- Drive-side end wall of a light-tight cassette for 70 mm film, hung under a deck.
- Datum: the spool's axis on the inner face; -y is up.
- Spool bearing: 20 x 32 x 7 mm, from inside. An 8 mm shaft continues outward.
- A drum, 332 mm inside, stands on the inner face.
- Three M5 tie screws: radius 175 mm, at 70, 200 and -45 degrees.
- Exit roller's 16 mm flanged bearing: x = -130, y = 144.
- Motor bracket outside, three M5: radius 74 at 20 and -110 degrees, radius 104 at -45.
- Chute flange, 60 mm wide about x = -140, against an edge at y = 167.5; one M4 at x = -124.
- Deck at y = -205; two M6 at x = 45 and -45.
- Carries half of about 20 kg, at 2 g. Two a year.

Screws enter this plate's edges as well as its faces, and an M6 thread needs metal on both sides. That sets 12 mm 6061-T6. A laser blank gives the outline: a 186 mm radius disc, a square corner to back the chute flange, and a 120 mm wide foot up to the deck. A second, identical foot points to +x and is not used here.

One side is milled for the bearing, a seat of 31.99 mm and 7 mm deep. The other is pocketed 9 mm deep between radii of 116 and 160 mm. The 3 mm floor keeps light out, and eight ribs, 10 mm wide, keep the plate stiff. The pockets start at 116 mm because the motor bracket's farthest thread lies at 104.

The part in CadQuery (millimetres):

```python
"""Star end plate."""

import math
import cadquery as cq

CLEAR = {3: 3.4, 4: 4.5, 5: 5.5, 6: 6.6, 8: 9, 10: 11}  # clearance holes
PITCH = {3: 0.5, 4: 0.7, 5: 0.8, 6: 1, 8: 1.25, 10: 1.5}  # ISO coarse threads
SIDES = (-1, 1)  # port, starboard


def sin(angle):
    return math.sin(math.radians(angle))


def cos(angle):
    return math.cos(math.radians(angle))


def polar(radius, angle, centre=(0, 0)):
    return (centre[0] + radius * cos(angle), centre[1] + radius * sin(angle))


def tapped(seats, d, length):
    """Threads for screws of this length under the head, with the tap's lead and the drill's run-out."""
    depth = length + 2 * PITCH[d]
    drill = round(d - PITCH[d] + 0.01, 1)
    thread = seats.circle(d / 2).extrude(-depth)
    return thread.union(seats.circle(drill / 2).extrude(-(depth + 3 * PITCH[d])))


def oblong(x0, x1, y0, y1, height, radius):
    block = cq.Workplane("XY").box(x1 - x0, y1 - y0, height, centered=False)
    return block.edges("|Z").fillet(radius).translate((x0, y0, 0))


SKIN, FRAME = 2, 4  # gauges of skins and of frames
BEARING_D = 16
TIGHT = 0.01  # an outer ring is pressed into a seat so much under its size: N7
BEARING_SEAT = BEARING_D - TIGHT
ROLLER_D = 20
BEARINGS = {"Trunnion bearing": ("6804", 20, 32, 7, 18)}
SEATS = {name: sizes[2] - TIGHT for name, sizes in BEARINGS.items()}
WRAP = ROLLER_D / 2 + 0.06  # the film's middle line on a roller
STAR_ROLL_R = 140
COVER_T = 1.5
CHUTE_HALF, END_T, FOOT_REACH, FOOT_PITCH = 26, 12, 65, 45
MOTOR_PILLARS = [polar(74, 20), polar(74, -110), polar(104, -45)]
CASSETTE_TIES = [polar(STAR_ROLL_R + CHUTE_HALF + 9, angle) for angle in (70, -45, 200)]
# Just under the film's line from a full roll: as the roll shrinks, the film stays on that line through the mouth.
EXIT_ROLLER = (WRAP - STAR_ROLL_R - 0.06, STAR_ROLL_R + CHUTE_HALF - 22)
MOUTH_T = 5

drum, reach = STAR_ROLL_R + CHUTE_HALF, STAR_ROLL_R + FOOT_REACH

plate = (
    cq.Workplane("XY")
    .circle(drum + 20)
    .extrude(END_T)
    .union(oblong(-drum - 8, 0, 0, drum + COVER_T, END_T, 4))
    .union(oblong(-60, 60, -reach, 0, END_T, 4))
    .union(oblong(0, reach, -60, 60, END_T, 4))
)

pockets = cq.Workplane("XY", origin=(0, 0, 3)).circle(drum - 6).circle(116).extrude(END_T - 3)
for angle in (0, 45, 90, 135):
    rib = cq.Workplane("XY").box(2 * drum, 10, 4 * END_T)
    pockets = pockets.cut(rib.rotate((0, 0, 0), (0, 0, 1), angle))
plate = plate.cut(pockets.edges("|Z").fillet(8))

trunnion_seat = cq.Workplane("XY").circle(SEATS["Trunnion bearing"] / 2).extrude(BEARINGS["Trunnion bearing"][3])
plate = plate.cut(trunnion_seat)

for points, d in (
    ([(0, 0)], 25),
    (CASSETTE_TIES, CLEAR[5]),
    ([EXIT_ROLLER], BEARING_SEAT),
    (MOTOR_PILLARS, 5),
):
    plate = plate.cut(cq.Workplane("XY").pushPoints(points).circle(d / 2).extrude(END_T, both=True))

mouth_screw = cq.Workplane("ZX", origin=(16 - STAR_ROLL_R - 0.06, drum + COVER_T + MOUTH_T, END_T / 2)).pushPoints([(0, 0)])
plate = plate.cut(tapped(mouth_screw, 4, 12))

foot_out = reach + SKIN + FRAME
foot_points = [(side * FOOT_PITCH, 0) for side in SIDES]
for foot in (
    cq.Workplane("XZ", origin=(0, -foot_out, END_T / 2)),
    cq.Workplane("YZ", origin=(foot_out, 0, END_T / 2)),
):
    plate = plate.cut(tapped(foot.pushPoints(foot_points), 6, 16))

result = plate
```
